- Closes the input end of a small gear unit and holds the input shaft's fixed bearing, whose seat is true to this part's fit in the housing within 0.006 mm.
- Datum: the housing's input face, positive inward.
- Housing: 26.8 H5 mouth with a seat at 2.7 mm, then a 20.5 mm bore. Four M1.6 threads in the seat on a 23.4 mm circle, 3.6 deep.
- Motor bracket: lies flat on the datum face and centres on this part with a 26 H7 through bore.
- Bearing: sealed, 5 x 13 x 4 mm, at 0.5 to 4.5 mm, held both ways.
- Shaft: 6.4 mm shoulder behind the bearing. A coupling hub 12 mm across may reach to -1.0 mm.
- A flexing cup's rim turns at 5.4 mm.
- Input speed to 8,500 rpm. Indoors, dusty; grease must stay in.
- 1,500 pieces yearly.

One turned piece does the centring, the sealing and the bearing's support. Its 26.796 mm flange and its 13 mm bearing seat are ground in one holding, because their shared axis places the shaft. Stainless 303 needs no plating, which would alter these fits.

The bracket must lie flat on the housing, so the screws sit in four pockets cut 3.2 mm deep from the outer face. An M1.6 head then ends 0.1 mm below the housing's face. A 1 mm floor remains under each head, with a closed hole in it.

The bearing rests against a 0.6 mm lip with an 11.2 mm opening, which clears the shaft's shoulder. A snap ring in a 13.5 mm groove holds its other side.

Inside the screw circle, a 20.4 mm spigot carries a 0.6 mm O-ring in a 19.6 mm groove. The gap is 0.45 mm, which squeezes the cord by a quarter. The spigot ends 0.3 mm short of the turning cup.

The model, in CadQuery:

```python
"""Input cover, with heights inward from its outer face, which lies at -1.5 mm from the housing's input face."""

import cadquery as cq

EDGE = 0.2
FOUR = (45, 360, 4)  # start angle, span and count of hole patterns
LEAD = 0.3  # lead-in of bores and spigots
PLAY = 0.004
NECK_D = 20.5
MOUTH_D = 26.8
MOUTH_L = 2.7
COVER_PCD = 23.4
COVER_HOLE = 1.8
COVER_D, COVER_PROUD = 26, 1.5  # h7, centres a motor bracket
COVER_STEP, POCKET_W, POCKET_FLOOR, LIP_D, LIP_T = COVER_PROUD + 0.1, 3.4, 1, 11.2, 0.6  # its flange and the screws' heads lie inside the housing
COVER_SPIGOT_D, COVER_SPIGOT_L = NECK_D - 0.1, 2.4  # carries the O-ring, inside the screws
COVER_T = COVER_PROUD + MOUTH_L
COVER_L, POCKET_DEPTH = COVER_T + COVER_SPIGOT_L, COVER_T - POCKET_FLOOR
ORING_GROOVE_D = 19.6
ORING_GROOVE_W = 0.9
ORING_H = COVER_T + 1.3
MAIN_D = 13
MAIN_W = 4
BORE_RING_T = 1
BORE_GROOVE_D = 13.5
BORE_GROOVE_W = 1.1
BORE_RING_PLAY = 0.05
SEAT_DEPTH = COVER_L - LIP_T
BORE_RING_H = SEAT_DEPTH - MAIN_W - BORE_RING_T - BORE_RING_PLAY


def half_section(*points):
    """The section of a turned piece, from (radius, height) points."""
    return cq.Workplane("XZ").polyline(points).close()


seat_r, flange_r, spigot_r, groove = MAIN_D / 2, (MOUTH_D - PLAY) / 2, COVER_SPIGOT_D / 2, ORING_GROOVE_W / 2
cover = half_section(
    (seat_r + LEAD, 0), (COVER_D / 2 - LEAD, 0), (COVER_D / 2, LEAD), (COVER_D / 2, COVER_STEP), (flange_r, COVER_STEP),
    (flange_r, COVER_T - LEAD), (flange_r - LEAD, COVER_T), (spigot_r, COVER_T),
    (spigot_r, ORING_H - groove), (ORING_GROOVE_D / 2, ORING_H - groove), (ORING_GROOVE_D / 2, ORING_H + groove), (spigot_r, ORING_H + groove),
    (spigot_r, COVER_L - EDGE), (spigot_r - EDGE, COVER_L), (LIP_D / 2, COVER_L), (LIP_D / 2, SEAT_DEPTH), (seat_r, SEAT_DEPTH),
    (seat_r, BORE_RING_H + BORE_GROOVE_W), (BORE_GROOVE_D / 2, BORE_RING_H + BORE_GROOVE_W), (BORE_GROOVE_D / 2, BORE_RING_H),
    (seat_r, BORE_RING_H), (seat_r, LEAD),
).revolve(360, (0, 0), (0, 1))

# Slots for the screws' heads, round about the screws and open to the outside
pockets = (
    cq.Workplane("XY")
    .polarArray(COVER_PCD / 2 + POCKET_W, *FOUR)
    .slot2D(3 * POCKET_W, POCKET_W)
    .extrude(POCKET_DEPTH)
)
holes = cq.Workplane("XY").polarArray(COVER_PCD / 2, *FOUR).circle(COVER_HOLE / 2).extrude(COVER_L)

result = cover.cut(pockets).cut(holes)
```
